- Design the upper hinge bracket for a glazing robot's swing-out stabiliser leg. One on each side, mirrored: 120 a year.
- Datum: the hinge axis at the bracket's lower face; x outward, y forward.
- It is welded to the chassis side, 52.7 mm inboard of the axis. The hinge leans outward from that wall by 5.4°.
- Hinge pin: 25 mm, at the datum. Its M8 retaining screw is at (−13.7, −37.6).
- Locking plunger: thread M24 × 1.5, at (83.7, −14.8).
- Stop pin: 10 mm, pressed in at (51.2, −9.0).
- Proximity switch: M12 × 1, at (−11.5, 65.0).
- A lashing eye is welded on top, over x ±30 and y 36 to 46.
- The leg's locking plate turns 0.5 mm below.
- Load: a snagged roller pulls 3.6 kN at 0.9 m from the axis, with the leg locked square.
- Outdoor use.

The locked leg sets the strength. A pull of 3.6 kN at 0.9 m makes 3.2 kN·m, so the plunger, 85 mm from the hinge, pushes with 38 kN.

One flat plate of 12.7 mm S355 carries hinge, lock, stop and switch, so laser cutting fixes their positions to each other. On the M24 thread the pressure is 38,000 / (24 × 12.7) = 125 MPa. The edge at the wall is 109 mm long, and with 3.4 kN·m there the bending stress is about 136 MPa.

The outline wraps a 26 mm radius round the plunger and 20 mm round the switch, then runs straight to the wall. The edge is cut square. The 5.4° lean opens a gap of 1.2 mm across the thickness, which the weld fills.

The hinge hole is 25.2 mm. The M24, M12 and M8 holes are threaded through. With no feature on either face, the plate turns over to serve the other side.

The model, in build123d:

```python
"""Upper leg bracket."""

from math import acos, atan2, cos, degrees, hypot, radians, sin
from build123d import *

T13 = 12.7
PIN_HOLE = 0.2  # on a hole that holds a pin's end
END_PLAY = 0.5
FLAG_PITCH = 40
TUB_X = 425
LEG_AT = (472, -425)
LEG_CAMBER = 5.4  # degrees by which the hinge leans outward from the chassis side
LEG_LOW = 170
LEG_TOP = 260
LEG_PIN_D = 25
LOCK_R = 85
LOCK_ANGLE = 80
LEG_STOP_R = 52
LEG_STOP_D = 10
LOCK_THREAD = 24
QUADRANT_T = T13
LEG_SWITCH_AT = (66, 190)
LEG_SWITCH_D = 12
LEG_MIDDLE, UPPER_BRACKET_Z, LOWER_BRACKET_Z = (LEG_LOW + LEG_TOP) / 2, LEG_TOP + QUADRANT_T + END_PLAY, LEG_LOW - END_PLAY - T13


def polar(r, angle, about=(0, 0)):
    return about[0] + r * cos(radians(angle)), about[1] + r * sin(radians(angle))


def joined(turns):
    """The face inside a row of corners, each (start, middle, end) of its arc, or one point three times."""
    edges = []
    for (a, m, b), (c, _, _) in zip(turns, turns[1:] + turns[:1]):
        if (a - b).length > 1e-6:
            edges.append(Edge.make_three_point_arc(a, m, b))
        if (b - c).length > 1e-6:
            edges.append(Edge.make_line(b, c))
    return Face(Wire(edges))


def belt(*discs):
    """A face whose edge runs anticlockwise round discs (x, y, r): r is 0 at a sharp corner, and negative in a hollow."""
    normals = []
    for (x0, y0, r0), (x1, y1, r1) in zip(discs, discs[1:] + discs[:1]):
        normals.append(degrees(atan2(y1 - y0, x1 - x0) - acos((r0 - r1) / hypot(x1 - x0, y1 - y0))))
    turns = []
    for k, (x, y, r) in enumerate(discs):
        sweep = (normals[k] - normals[k - 1]) % 360 - 360 * (r < 0)
        turns.append(tuple(Vector(*polar(r, normals[k - 1] + sweep * f, (x, y))) for f in (0, 0.5, 1)))
    return joined(turns)


def holes(points, d):
    """Round holes in the sketch in hand."""
    with Locations(*points):
        Circle(d / 2, mode=Mode.SUBTRACT)


def from_leg(r, angle):
    """A point about the right pivot, so many degrees outward from straight back."""
    return polar(r, angle - 90)


top = True

wall = (TUB_X - LEG_AT[0] - ((UPPER_BRACKET_Z if top else LOWER_BRACKET_Z) - LEG_MIDDLE) * sin(radians(LEG_CAMBER))) / cos(radians(LEG_CAMBER))
with BuildPart() as bracket:
    with BuildSketch():
        if top:
            add(belt((wall, -75, 0), (*from_leg(LOCK_R, LOCK_ANGLE), 26), (*from_leg(*LEG_SWITCH_AT), 20), (wall, 34, 0)))
            holes([from_leg(LOCK_R, LOCK_ANGLE)], LOCK_THREAD)
            holes([from_leg(LEG_STOP_R, LOCK_ANGLE)], LEG_STOP_D)
            holes([from_leg(*LEG_SWITCH_AT)], LEG_SWITCH_D)
            holes([from_leg(FLAG_PITCH, -20)], 8)
        else:
            add(belt((wall, -75, 0), (0, 0, 34), (wall, 34, 0)))
        holes([(0, 0)], LEG_PIN_D + PIN_HOLE)
    extrude(amount=T13)

result = bracket.part
```
